Behind a jack's steel base, this part holds the pivot of the pump lever. Its datums are the floor and the base's rear flat, which lies 61 mm behind the axis of the 134 mm round base. The pivot is an 8 mm pin, 53 mm behind the flat and 10 mm up; from its head to its split pin's hole it has 45.5 mm, including a 1 mm shim. The lever is 12.7 mm thick, in a plane 16 mm left of the base's axis. When raised, it must be stopped by a level face 14 mm above the floor, about 25 mm behind the pivot. A user may then pull with 300 N, 772 mm from the pivot. Link washers above the pivot come down to 19.5 mm. Ahead of it, a 27 mm spanner socket, centred 28 mm up, needs room to 35 mm behind the flat. 3,000 a year.

The pull makes 300 × 772 = 232 N·m, nearly all of which goes into the joint with the base. I mill the part from S355 bar and weld it on. Under the spanner socket it can reach only 14 mm up, and 1 mm stays free below, so the root is 13 mm thick. At 44.45 mm wide it bears at most 185 MPa. Its edges are bevelled 5 mm above and below to weld right through, and beyond the flat its end slants at 35° to follow the round base.

A 13.2 mm fork takes the lever. Where the fork weakens the bar, a 30° ramp raises it to 19 mm, just under the washers. The pivot then has 9 mm to either edge, which is tight at 1.1 pin diameters.

The tail behind the fork is the stop. A spot face 43.5 mm from the pin head's side takes the shim and leaves 1 mm of end play. The fork's rear corner may yield locally under the full pull, so it needs a test.

The part in FreeCAD (millimetres):

```python
"""Anchor. x from the fork's middle, y from the base's rear flat, heights as in the jack."""

from math import cos, radians, sin, sqrt, tan
import FreeCAD as App
import Part
from FreeCAD import Vector

EDGE = 0.5  # usual chamfer
WELD_GAP = 0.4  # play of welded pieces
BASE_D = 134
PUMP_FACE = 61  # rear flat
PUMP_X = -16
PIVOT_Y = 114
PIVOT_Z = 10
LUG_R = 9  # of anchor and crank round the pivot: all the room between the floor and the links
PIN_HOLE = 8.1
PIVOT_GRIP, SHIM_SPOT = 43.5, 15  # from the pivot pin's head to the shim's spot face, which leaves 1 of end play
ANCHOR_W, ANCHOR_L = 44.45, 85  # wide enough for the hand's whole moment at the stop
ANCHOR_RIGHT, TAIL_BEHIND, TAIL_SLANT = 14, 11, 28  # from the fork's middle to the right side, which is trimmed behind the pin
HORN_SLANT, HORN_R = 35, 6  # beyond the rear flat, the anchor's root follows the base
ANCHOR_STEP, STEP_R, RAMP = 14, 2.286, 30  # ahead of its lug, room for a socket spanner on the barrel
FORK_W, FORK_AHEAD, FORK_BEHIND, WELD_BEVEL = 13.2, 11, 16.5, 5  # its root is bevelled above and below, to be welded through
ANCHOR_PIN, ANCHOR_LEFT = PIVOT_Y - PUMP_FACE, ANCHOR_W - ANCHOR_RIGHT
FORK_ENDS, TAIL_Y = (ANCHOR_PIN - FORK_AHEAD, ANCHOR_PIN + FORK_BEHIND), ANCHOR_PIN + TAIL_BEHIND
ANCHOR_UNDER, LUG_TOP = PIVOT_Z - LUG_R, PIVOT_Z + LUG_R
RAMP_FOOT = FORK_ENDS[0] - FORK_W / 2  # the lug rises where the fork begins to weaken the bar
RAMP_TOP = RAMP_FOOT + (LUG_TOP - ANCHOR_STEP) / tan(radians(RAMP))
HORN_X = (PUMP_FACE * cos(radians(HORN_SLANT)) - (BASE_D + WELD_GAP) / 2) / sin(radians(HORN_SLANT)) - PUMP_X
HORN_L = (ANCHOR_LEFT + HORN_X) * tan(radians(HORN_SLANT))

(front, rear), tip = FORK_ENDS, ANCHOR_RIGHT - (ANCHOR_L - TAIL_Y) * tan(radians(TAIL_SLANT))

# root, lug and tail
profile = [
    Vector(-ANCHOR_W, y, z)
    for y, z in [
        (rear, ANCHOR_STEP + STEP_R),
        (rear, LUG_TOP),
        (RAMP_TOP, LUG_TOP),
        (RAMP_FOOT, ANCHOR_STEP),
        (-HORN_L, ANCHOR_STEP),
        (-HORN_L, ANCHOR_UNDER),
        (ANCHOR_L, ANCHOR_UNDER),
        (ANCHOR_L, ANCHOR_STEP),
        (rear + STEP_R, ANCHOR_STEP),
    ]
]
sag = STEP_R * (1 - sqrt(0.5))
step = Part.Arc(profile[-1], Vector(-ANCHOR_W, rear + sag, ANCHOR_STEP + sag), profile[0])
side = Part.Face(Part.Wire(Part.makePolygon(profile).Edges + [step.toShape()])).extrude(Vector(2 * ANCHOR_W, 0, 0))
pin_hole = Part.makeCylinder(PIN_HOLE / 2, 2 * ANCHOR_W, Vector(-ANCHOR_W, ANCHOR_PIN, PIVOT_Z), Vector(1, 0, 0))
side = side.cut(pin_hole)

r = FORK_W / 2
slot = [
    Part.LineSegment(Vector(r, front, 0), Vector(r, rear, 0)),
    Part.Arc(Vector(r, rear, 0), Vector(0, rear + r, 0), Vector(-r, rear, 0)),
    Part.LineSegment(Vector(-r, rear, 0), Vector(-r, front, 0)),
    Part.Arc(Vector(-r, front, 0), Vector(0, front - r, 0), Vector(r, front, 0)),
]
fork = Part.Face(Part.Wire([s.toShape() for s in slot])).extrude(Vector(0, 0, LUG_TOP))

corners = [(-ANCHOR_LEFT, -HORN_L), (HORN_X, 0), (ANCHOR_RIGHT, 0), (ANCHOR_RIGHT, TAIL_Y), (tip, ANCHOR_L), (-ANCHOR_LEFT, ANCHOR_L)]
outline = Part.Face(Part.makePolygon([Vector(x, y, 0) for x, y in corners + corners[:1]])).extrude(Vector(0, 0, LUG_TOP))
horn = Vector(HORN_X, 0, LUG_TOP / 2)
outline = outline.makeFillet(HORN_R, [min(outline.Edges, key=lambda e: e.CenterOfMass.distanceToPoint(horn))])
outline = outline.cut(fork)

shim_spot = Part.makeCylinder(
    SHIM_SPOT / 2, ANCHOR_W, Vector(ANCHOR_RIGHT - PIVOT_GRIP, ANCHOR_PIN, PIVOT_Z), Vector(-1, 0, 0)
)

anchor = side.common(outline).removeSplitter()
root = [e for e in anchor.Edges if e.CenterOfMass.y < EDGE and e.BoundBox.ZLength < EDGE]
anchor = anchor.makeChamfer(WELD_BEVEL, root).cut(shim_spot)

result = anchor
Part.show(result)
```
